This part closes the drive end of a servo motor, carries its fixed bearing and mounts the motor. The datum is the mounting face; "behind" is toward the motor.

- Mounting: standard 130 mm square servo flange, spigot 110 h7 x 4, four M8 bolts on a 145 circle at 45°. An adapter plate is also held by four M5 screws on a 97 circle, at 0° and 90°.
- Bearing 30 x 62 x 16, from 9 to 25 behind. A retaining ring behind it has four M4 threads on a 74 circle at 45°.
- A circlip on the shaft stands 1.5 mm ahead of the bearing.
- Shaft seal 30 x 42 x 7, changed from the front; gear oil lies ahead of it. The oil also reaches the heads of the retaining ring's screws, which have 9 mm bonded sealing washers; an O-ring in the adapter plate seals on the end of the 110 spigot.
- Housing: joint 15 behind, bore 116 H7, M5 threads at (±35, ±55).

Loads are 1,250 N across the bearing, 392 N along it toward the motor and 28.5 N m. IP65; 5,000 a year.

The bearing, seal, pilot and housing joint must share one axis, on a plate full of holes and pockets. At 5,000 a year that is a die casting in A380, with only the seats turned.

To keep walls even, the 15 mm flange is cored out. A 3.5 mm web and eight 3.5 mm ribs tie the bearing boss to the rim, and pockets in the front face leave metal round the bolts and a land round the pilot.

The 62 mm seat is 15.7 long for a 16 mm bearing, so the retainer pinches the outer ring instead of bottoming on the boss. Ahead of it a 54 mm relief clears the circlip. The 392 N pushes the bearing toward the motor, onto the retainer: 98 N on each M4 screw. The shoulder left over ahead is 4 mm wide; the same push the other way would be about 0.5 MPa on it.

The seal sits 1 mm deep against a 36 mm shoulder and comes out forward. A spigot 7 mm long carries an O-ring groove for the housing bore. Spot faces behind the corners give the M8 heads a flat seat.

CAD program (FreeCAD, mm):

```python
"""Front shield."""

import math

import FreeCAD as App
import Part
from FreeCAD import Vector

STOCK = 0.5  # machining stock on the die castings
DRAFT, CORE_DRAFT, ROOT_R = 1.5, 3, 0.6
EDGE = 0.5  # lead-in chamfer
CLEAR = {3: 3.4, 4: 4.5, 5: 5.5, 6: 6.6, 8: 9}
PITCH = {3: 0.5, 4: 0.7, 5: 0.8, 6: 1, 8: 1.25}
COUNTERBORE = {5: 9.5, 6: 11}
ORING_DEPTH = 1.15
ORING_WIDTH = 2.2
BORE = 116
TIE_X = 35
TIE_Y = 55
FLANGE, FLANGE_T, FLANGE_CORNER, FLANGE_EDGE = 130, 15, 7, 2.4
BOLT_CIRCLE, BOLT_D, PILOT_D, PILOT_H = 145, 9, 110, 4  # 130 frame servo flange (IEC 60072 spigot, h7)
SPOT_D, SPOT_T = 24, 12
SPIGOT_D, SPIGOT_BORE, SPIGOT_L, SPIGOT_GROOVE = BORE - 0.03, 108, 7, 2.4
FRONT_WEB, FRONT_RECESS, RIB, PILOT_BORE, SEAL_BOSS_D, FRONT_BOSS_D = 3.5, 1.5, 3.5, 106, 52, 71
FLANGE_POCKET, FLANGE_LAND_D, BOLT_BOSS_D, TIE_BOSS_D = 10, 115, 17, 12
CORNER_SLOT_W, CORNER_SLOT_ARC, CORNER_SLOT_DEPTH = 3, 150, 7
FRONT_BEARING = (30, 62, 16)  # 6206
FRONT_SEAT, FRONT_RELIEF_D, FRONT_RELIEF = 9, 54, 2.5
SEAL, SEAL_SHOULDER_D, SEAL_SUNK = (30, 42, 7), 36, 1  # DIN 3760, fitted and changed from the front
RETAINER_CIRCLE = 74
RETAINER_PINCH = 0.3
SCREW_BOSS_D = 10
TIE_SEAT = 9
PLATE_CIRCLE, PLATE_THREAD = 97, 11
X_FRONT_BEARING = -FRONT_SEAT - FRONT_BEARING[2]
X_SEAL = PILOT_H - SEAL_SUNK - SEAL[2]


def polar(radius, angle):
    return radius * math.cos(math.radians(angle)), radius * math.sin(math.radians(angle))


def four_round(shape, start=0):
    """Four copies of a shape, spaced evenly about z."""
    return [shape.rotated(Vector(0, 0, 0), Vector(0, 0, 1), start + 90 * k) for k in range(4)]


def corners_of(x, y):
    return [(x, y), (-x, y), (-x, -y), (x, -y)]


def lean(height, angle):
    return height * math.tan(math.radians(angle))


def swing(a, b, c):
    """The angle between sides a and b of a triangle, opposite side c."""
    return math.degrees(math.acos((a * a + b * b - c * c) / (2 * a * b)))


def turned(points):
    """A solid of revolution about z from the corners (radius, z) of its half section."""
    corners = [Vector(r, 0, z) for r, z in points]
    face = Part.Face(Part.makePolygon(corners + corners[:1]))
    return face.revolve(Vector(0, 0, 0), Vector(0, 0, 1), 360)


def quartered(quarter):
    """A whole outline from its corners in the first quadrant."""
    half = quarter + [(-x, y) for x, y in reversed(quarter)]
    return half + [(-x, -y) for x, y in half]


def belt(arcs, inset, z):
    """A smooth closed wire along arcs (x, y, radius), anticlockwise, moved inwards by inset.

    Hollow arcs have a negative radius. Arcs that don't touch are joined by a tangent line.
    """
    turns = []  # direction of the outward normal where each arc ends
    for (x, y, r), (next_x, next_y, next_r) in zip(arcs, arcs[1:] + arcs[:1]):
        dx, dy, dr = next_x - x, next_y - y, r - next_r
        run = math.sqrt(max(dx * dx + dy * dy - dr * dr, 0))
        if run < 0.001:
            run = 0
        turns.append(math.atan2(dr * dy - run * dx, dr * dx + run * dy))
    bends = []
    for k, (x, y, r) in enumerate(arcs):
        way = math.copysign(1, r)
        sweep = way * ((way * (turns[k] - turns[k - 1])) % (2 * math.pi))
        angles = [turns[k - 1] + sweep * s for s in (0, 0.5, 1)]
        bends.append([Vector(x + (r - inset) * math.cos(a), y + (r - inset) * math.sin(a), z) for a in angles])
    edges = []
    for bend, following in zip(bends, bends[1:] + bends[:1]):
        edges.append(Part.Arc(*bend).toShape())
        if (following[0] - bend[2]).Length > 0.001:
            edges.append(Part.LineSegment(bend[2], following[0]).toShape())
    return Part.Wire(edges)


def drafted(arcs, start, end, taper):
    """A prism on a belt of arcs that narrows from start to end."""
    return Part.makeLoft([belt(arcs, 0, start), belt(arcs, lean(abs(end - start), taper), end)], True, True)


def edges_at(shape, z):
    return [e for e in shape.Edges if abs(e.BoundBox.ZMin - z) < 0.01 and abs(e.BoundBox.ZMax - z) < 0.01]


def rounded(shape, z, radius):
    """A shape with all its edges at height z rounded."""
    return shape.makeFillet(radius, edges_at(shape, z))


def drilled_depth(size, thread):
    return thread + 3 * PITCH[size]


def tapped(size, thread):
    """Half section of a blind tapped hole that goes down from z = 0: thread, tap drill, point."""
    core, deep = (size - PITCH[size]) / 2, drilled_depth(size, thread)
    return [(0, 0), (size / 2, 0), (size / 2, -thread), (core, -thread), (core, -deep), (0, -deep - lean(core, 20))]


TIES = corners_of(TIE_X, TIE_Y)


def spigot(joint, way):
    """Corners of a shield's spigot with its O-ring groove, from the joint face to its end."""
    r, groove = SPIGOT_D / 2, BORE / 2 - ORING_DEPTH
    steps = [(r, 0), (r, SPIGOT_GROOVE), (groove, SPIGOT_GROOVE), (groove, SPIGOT_GROOVE + ORING_WIDTH), (r, SPIGOT_GROOVE + ORING_WIDTH),
             (r, SPIGOT_L - EDGE), (r - EDGE, SPIGOT_L)]
    return [(radius, joint + way * z) for radius, z in steps]


FRONT_BOSS_END = X_FRONT_BEARING + RETAINER_PINCH
FRONT_BORES = [
    (FRONT_BEARING[1] / 2 + EDGE, FRONT_BOSS_END), (FRONT_BEARING[1] / 2, FRONT_BOSS_END + EDGE), (FRONT_BEARING[1] / 2, -FRONT_SEAT),
    (FRONT_RELIEF_D / 2, -FRONT_SEAT), (FRONT_RELIEF_D / 2, FRONT_RELIEF - FRONT_SEAT),
    (SEAL_SHOULDER_D / 2, FRONT_RELIEF - FRONT_SEAT), (SEAL_SHOULDER_D / 2, X_SEAL)]
SEAL_BORE = [(SEAL[1] / 2 + EDGE, PILOT_H), (SEAL[1] / 2, PILOT_H - SEAL_SUNK), (SEAL[1] / 2, X_SEAL)]
FRONT_PILOT = [(PILOT_D / 2 - EDGE, PILOT_H), (PILOT_D / 2, PILOT_H - EDGE), (PILOT_D / 2, 0)]


def front_cores():
    """What the die forms in the flange face: pockets clear of the land round the pilot and of the bolts' bosses."""
    wall, bolt = FLANGE / 2 - RIB, polar(BOLT_CIRCLE / 2, 45)[0] - BOLT_BOSS_D / 2
    tie_x, tie_y = TIE_X - TIE_BOSS_D / 2, TIE_Y - TIE_BOSS_D / 2
    neck = (BOLT_CIRCLE - BOLT_BOSS_D) / math.sqrt(2)  # x + y along the boss's inner side
    r = 1.5
    land = (0, 0, -FLANGE_LAND_D / 2)
    clear = FLANGE_LAND_D / 2 + r
    x, y = tie_x - r, math.sqrt(clear ** 2 - (tie_x - r) ** 2)
    between_ties = [land, (x, y, r), (x, wall - r, r), (-x, wall - r, r), (-x, y, r)]
    upper = [(wall - r, bolt - r, r),
             (neck + r * math.sqrt(2) - (bolt + r), bolt + r, -r),
             (neck - r * math.sqrt(2) - (tie_y - r), tie_y - r, r),
             (math.sqrt(clear ** 2 - (tie_y - r) ** 2), tie_y - r, r)]
    between_bolts = [land] + [(u, -v, radius) for u, v, radius in reversed(upper)] + upper
    pins = []
    for arcs in (between_ties, between_bolts):
        pocket = rounded(drafted(arcs, STOCK, -FLANGE_POCKET, CORE_DRAFT), -FLANGE_POCKET, 0.8)
        pins += [pocket, pocket.rotated(Vector(0, 0, 0), Vector(0, 0, 1), 180)]
    middle, half = (BOLT_BOSS_D + CORNER_SLOT_W) / 2, CORNER_SLOT_W / 2
    round_bolt = [(0, 0, middle + half), (*polar(middle, CORNER_SLOT_ARC / 2), half),
                  (0, 0, half - middle), (*polar(middle, -CORNER_SLOT_ARC / 2), half)]
    slot = rounded(drafted(round_bolt, STOCK, -CORNER_SLOT_DEPTH, CORE_DRAFT), -CORNER_SLOT_DEPTH, 0.8)
    return pins + four_round(slot.translated(Vector(BOLT_CIRCLE / 2, 0, 0)), 45)


def web_pockets(floor):
    """Pockets between eight ribs, clear of the screws' bosses."""
    r = 2
    outer, inner, boss = PILOT_BORE / 2 - 1.7, FRONT_BOSS_D / 2 - 1, SCREW_BOSS_D / 2 + 0.3
    far, near = outer - r, inner + r
    far_angle, near_angle = [22.5 - math.degrees(math.asin((RIB / 2 + r) / radius)) for radius in (far, near)]
    outside, inside = (0, 0, outer), (0, 0, -inner)
    left_rib = [(*polar(far, far_angle), r), (*polar(near, near_angle), r)]
    right_rib = [(*polar(near, -near_angle), r), (*polar(far, -far_angle), r)]
    plate, retainer = PLATE_CIRCLE / 2, RETAINER_CIRCLE / 2
    a = swing(far, plate, boss + r)
    at_plate_screw = [inside, *right_rib, outside, (*polar(far, -a), r), (plate, 0, -boss), (*polar(far, a), r), outside, *left_rib]
    a = swing(near, retainer, boss + r)
    at_retainer_screw = [outside, *left_rib, inside, (*polar(near, a), r), (retainer, 0, -boss), (*polar(near, -a), r), inside, *right_rib]
    pockets = []
    for arcs, start in ((at_plate_screw, 0), (at_retainer_screw, 45)):
        pockets += four_round(rounded(drafted(arcs, -FRONT_RECESS, floor, CORE_DRAFT), floor, 1), start)
    return pockets


def flange_outline(z):
    inset = lean(STOCK - z, DRAFT)
    side = FLANGE / 2 - inset
    corner = FLANGE - FLANGE_CORNER - inset * math.sqrt(2) - side
    points = [Vector(x, y, z) for x, y in quartered([(side, corner), (corner, side)])]
    return Part.makePolygon(points + points[:1])


def front_shield_casting():
    back, top = -FLANGE_T - STOCK, PILOT_H + STOCK
    flange = Part.makeLoft([flange_outline(STOCK), flange_outline(back)], True, True)
    flange = flange.makeChamfer(FLANGE_EDGE, edges_at(flange, back))
    pilot = Part.makeCylinder(PILOT_D / 2 + STOCK, top)

    # spigot and bearing boss
    end = -FLANGE_T - SPIGOT_L - STOCK
    rim = turned([(SPIGOT_BORE / 2 - 0.5, back), (SPIGOT_BORE / 2, end), (BORE / 2 + STOCK, end), (BORE / 2 + STOCK, back)])
    r, screw = 2, SCREW_BOSS_D / 2
    reach = FRONT_BOSS_D / 2 + r
    a = swing(reach, RETAINER_CIRCLE / 2, screw + r)
    arcs = []
    for angle in (45, 135, 225, 315):
        arcs += [(*polar(reach, angle - a), -r), (*polar(RETAINER_CIRCLE / 2, angle), screw),
                 (*polar(reach, angle + a), -r), (0, 0, FRONT_BOSS_D / 2)]
    boss = drafted(arcs, back, FRONT_BOSS_END - STOCK, DRAFT)
    part = flange.fuse([pilot, rim, boss]).removeSplitter()
    roots = [e for e in edges_at(part, back) if math.hypot(e.Vertexes[0].X, e.Vertexes[0].Y) < SPIGOT_BORE / 2]
    part = part.makeFillet(1, roots)

    # seats of the bolts' heads
    spot = Part.makeCone(SPOT_D / 2, SPOT_D / 2 + lean(-back, CORE_DRAFT), -back,
                         Vector(BOLT_CIRCLE / 2, 0, -SPOT_T), Vector(0, 0, -1))
    part = part.cut(four_round(rounded(spot, -SPOT_T, ROOT_R), 45))

    # pilot and seal boss, with the recess between them
    slope = lean(top + FRONT_RECESS, 2 * CORE_DRAFT)
    recess = turned([(SEAL_BOSS_D / 2, top), (SEAL_BOSS_D / 2 + slope, -FRONT_RECESS), (PILOT_BORE / 2 - slope, -FRONT_RECESS),
                     (PILOT_BORE / 2, top)])
    recess = rounded(recess, -FRONT_RECESS, 1)
    height = top + FRONT_RECESS
    screw_boss = Part.makeCone(screw, screw - lean(height, CORE_DRAFT), height, Vector(PLATE_CIRCLE / 2, 0, -FRONT_RECESS))
    part = part.cut(recess).fuse(four_round(screw_boss))

    part = part.cut(web_pockets(back + FRONT_WEB))
    return part.cut(front_cores())


part = front_shield_casting()
far, inner = FLANGE, SPIGOT_BORE / 2 - 2
part = part.cut(turned([(0, X_SEAL), *reversed(SEAL_BORE), *FRONT_PILOT, (far, 0), (far, 2 * PILOT_H), (0, 2 * PILOT_H)]))
turned_off = [(far, -FLANGE_T), *spigot(-FLANGE_T, -1), (inner, -FLANGE_T - SPIGOT_L), (inner, FRONT_BOSS_END), *FRONT_BORES,
              (0, X_SEAL), (0, -2 * FLANGE_T), (far, -2 * FLANGE_T)]
part = part.cut(turned(turned_off))

low, through = -2 * FLANGE_T, 3 * FLANGE_T
holes = four_round(Part.makeCylinder(BOLT_D / 2, through, Vector(BOLT_CIRCLE / 2, 0, low)), 45)
holes += four_round(Part.makeCylinder(CLEAR[4] / 2, through, Vector(RETAINER_CIRCLE / 2, 0, low)), 45)
holes += four_round(turned(tapped(5, PLATE_THREAD)).translated(Vector(PLATE_CIRCLE / 2, 0, PILOT_H)))
part = part.cut(holes)
for x, y in TIES:
    part = part.cut(Part.makeCylinder(CLEAR[5] / 2, through, Vector(x, y, low)))
    part = part.cut(Part.makeCylinder(COUNTERBORE[5] / 2, FLANGE_T, Vector(x, y, -TIE_SEAT)))

result = part
Part.show(result)
```
